Cover for a small line reel on top of a machine's console, outdoors. A guide arm under it swings with the line to steer the machine.

Datum: the arm's pivot, on the flat top of the base.
- The base is 74 wide with 14 mm corners, from 19 ahead of the pivot to 107 behind.
- The arm sweeps forward out of the unit. It is 14 wide, 3 to 14 above the base, and must stop at 60 degrees each way.
- Its 8 mm journal rises from 16 to 25 and needs an upper bearing.
- The reel's axis is 47 behind. Above the reel lies a loose spring cassette, 63 square, 17 to 27 up, which must not turn under 0.15 N m.
- A round wall on the base encloses the reel, about the same axis. It is 68 across and 16.5 high, and the cassette can rest on it.
- Two 3.4 mm screw holes in the base are 27 to each side and 2.9 ahead.

The line pulls up to 30 N. Rain should run off. 150 a year.

Besides covering, this piece has to hold a bearing, a cassette and two stops. At 150 a year I print it in PA12 powder, which makes all of them in one piece without a mould.

The shell is 2.5 mm thick and 32 high, with the base's outline and rounded edges. From above the reel its top falls forward by about 3 mm, so rain runs off. The front is open to 15 mm height, 1 mm over the arm, across the full width.

Two 8 mm posts take the screws, in 2.3 mm pilot holes. They are also the stops: at 27 mm from the pivot, a post of radius 4 meets the 14 mm arm at 60 degrees.

A square pocket of 63.4 mm grips the cassette's upper 6 mm, so it can't turn. A boss with an 8.5 mm hole steadies the journal over 7 mm, with room for printing tolerance.

The model, in CadQuery:

```python
"""Tether cap. The arm's pivot is at x = 0, y = -283; z = 0 is the base's top, and ahead is -y."""

import cadquery as cq

TETHER_Y = (-302, -176)
TETHER_W = 74
CAP_H = 32
REEL_Y = -236
GUIDE_Y = -283
CAP_SCREWS = [(s * 27, GUIDE_Y - 2.9) for s in (1, -1)]  # their bosses stop the guide at 60 degrees
CASSETTE_W = 63
CASSETTE_Z = (17, 27)
JOURNAL = (8, 18, 25)


def disc(d, z0, z1, places):
    return cq.Workplane("XY", origin=(0, 0, z0)).pushPoints(places).circle(d / 2).extrude(z1 - z0)


def pad(w, h, r, z0, z1, at=(0, 0)):
    return cq.Workplane("XY", origin=(*at, z0)).rect(w, h).extrude(z1 - z0).edges("|Z").fillet(r)


TETHER_MID = sum(TETHER_Y) / 2


def make_tether_cap():
    wall = 2.5

    def dome(inset):
        front, back = TETHER_Y[0] + inset, TETHER_Y[1] - inset
        top = CAP_H - inset
        bend = TETHER_Y[1] - 30  # the top slopes down ahead of this
        return (
            cq.Workplane("YZ")
            .polyline([(front, 0), (back, 0), (back, top), (bend, top), (front, top - 0.03 * (bend - front))])
            .close()
            .extrude(TETHER_W / 2 - inset, both=True)
            .edges("|Z")
            .fillet(14 - inset)
            .edges()
            .filter(
                lambda e: e.BoundingBox().zmin > 20
                and (abs(e.Center().x) > 1 or abs(e.Center().y - TETHER_MID) > 50)
            )
            .fillet(6 - inset)
        )

    # mouth in which the guide swings
    mouth = cq.Workplane("XY").box(80, GUIDE_Y + 4 - TETHER_Y[0], 15, centered=(True, False, False))
    mouth = mouth.translate((0, TETHER_Y[0], 0))

    guide = [(0, GUIDE_Y)]
    return (
        dome(0)
        .cut(dome(wall))
        .cut(mouth)
        .union(disc(8, 0, 27.5, CAP_SCREWS))
        .cut(disc(2.3, 0, 12, CAP_SCREWS))
        # pocket of the spring cassette
        .union(pad(TETHER_W - 2, CASSETTE_W + 2 * wall, 1, 21, CAP_H, at=(0, REEL_Y)))
        .cut(pad(CASSETTE_W + 0.4, CASSETTE_W + 0.4, 3, 21, CASSETTE_Z[1], at=(0, REEL_Y)))
        # upper bearing of the guide
        .union(disc(JOURNAL[0] + 6, JOURNAL[1], CAP_H, guide))
        .cut(disc(JOURNAL[0] + 0.5, JOURNAL[1], JOURNAL[2] + 0.5, guide))
        .intersect(dome(0))
    )


result = make_tether_cap()
```
